A magnet head hangs from this piece and tilts with it by up to 15 degrees. The datum is the head's flat top, which has an M8 thread 11.5 mm deep in aluminium with a steel disc behind it. The ball runs in acetal seats made for 20 mm, with its centre 15.5 mm above the datum. The neck passes through a socket opening 15.9 mm wide at 9 mm height. The socket's underside is 6 mm above the datum, with a recess 21.5 mm wide and 1.2 mm deep round the opening, and through the 6 mm gap a fitter must unscrew the head with an open spanner. From above, a sprung pin with a flat 16 mm face presses with 54 N, 6 mm above the ball's centre, and should bring the head back plumb. Hanging load is up to 530 N. The quantity is 400 a year.

Thread, neck and ball must share an axis, so they are turned in one chucking from free-cutting brass, which runs well in acetal and doesn't rust.

The ball is cut flat 6 mm above its centre, which leaves a face 16 mm across. When the head tilts, the pin bears on the rim of that face, at 8 mm radius, and pushes back with 54 x 8 = 0.43 N m.

The 12 mm neck allows the full 15 degrees in the socket's opening. At its foot is a milled hexagon, 13 mm across flats and 4.5 mm high, which a thin open spanner reaches in the 6 mm gap. At 15 degrees its corners rise 0.8 mm into the socket's recess and stay 0.4 mm short of the recess's roof.

The M8 thread ends 11 mm below the datum, 0.5 mm short of the steel disc. A relief, 6.2 mm in diameter and 2 mm long, lets the hexagon seat flat. It is the weakest section, with 530 / 30.2 = 18 MPa.

The model, in OpenSCAD:

```openscad
// Ball stud. Stands on the underside of its hexagon.

$fn = 96;

M8 = [8, 1.25, 6.8];
GRIPPER_H = 70;
BALL_Z = 85.5;
BALL_D = 20;
BALL_TOP = 6;
// an open spanner reaches the hexagon between gripper and socket
STUD_AF = 13;
STUD_HEX_H = 4.5;
STUD_BLANK_D = 15;
NECK_D = 12;
STUD_THREAD_L = 11;
STUD_RELIEF_D = 6.2;
STUD_RELIEF_W = 2;

centre = BALL_Z - GRIPPER_H;

module hexagon() {
    linear_extrude(STUD_HEX_H)
        intersection() {
            circle(d = STUD_AF / cos(30), $fn = 6);
            circle(d = STUD_BLANK_D);
        }
}

module ball() {
    translate([0, 0, centre])
        rotate_extrude()
            intersection() {
                circle(d = BALL_D);
                translate([0, -BALL_D / 2])
                    square([BALL_D / 2, BALL_D / 2 + BALL_TOP]);
            }
}

module thread() {
    rotate_extrude()
        polygon([
            [0, STUD_HEX_H / 2],
            [STUD_RELIEF_D / 2, STUD_HEX_H / 2],
            [STUD_RELIEF_D / 2, -STUD_RELIEF_W],
            [M8[0] / 2, -STUD_RELIEF_W],
            [M8[0] / 2, 1 - STUD_THREAD_L],
            [M8[0] / 2 - 1, -STUD_THREAD_L],
            [0, -STUD_THREAD_L]
        ]);
}

union() {
    hexagon();
    cylinder(d = NECK_D, h = centre);
    ball();
    thread();
}
```
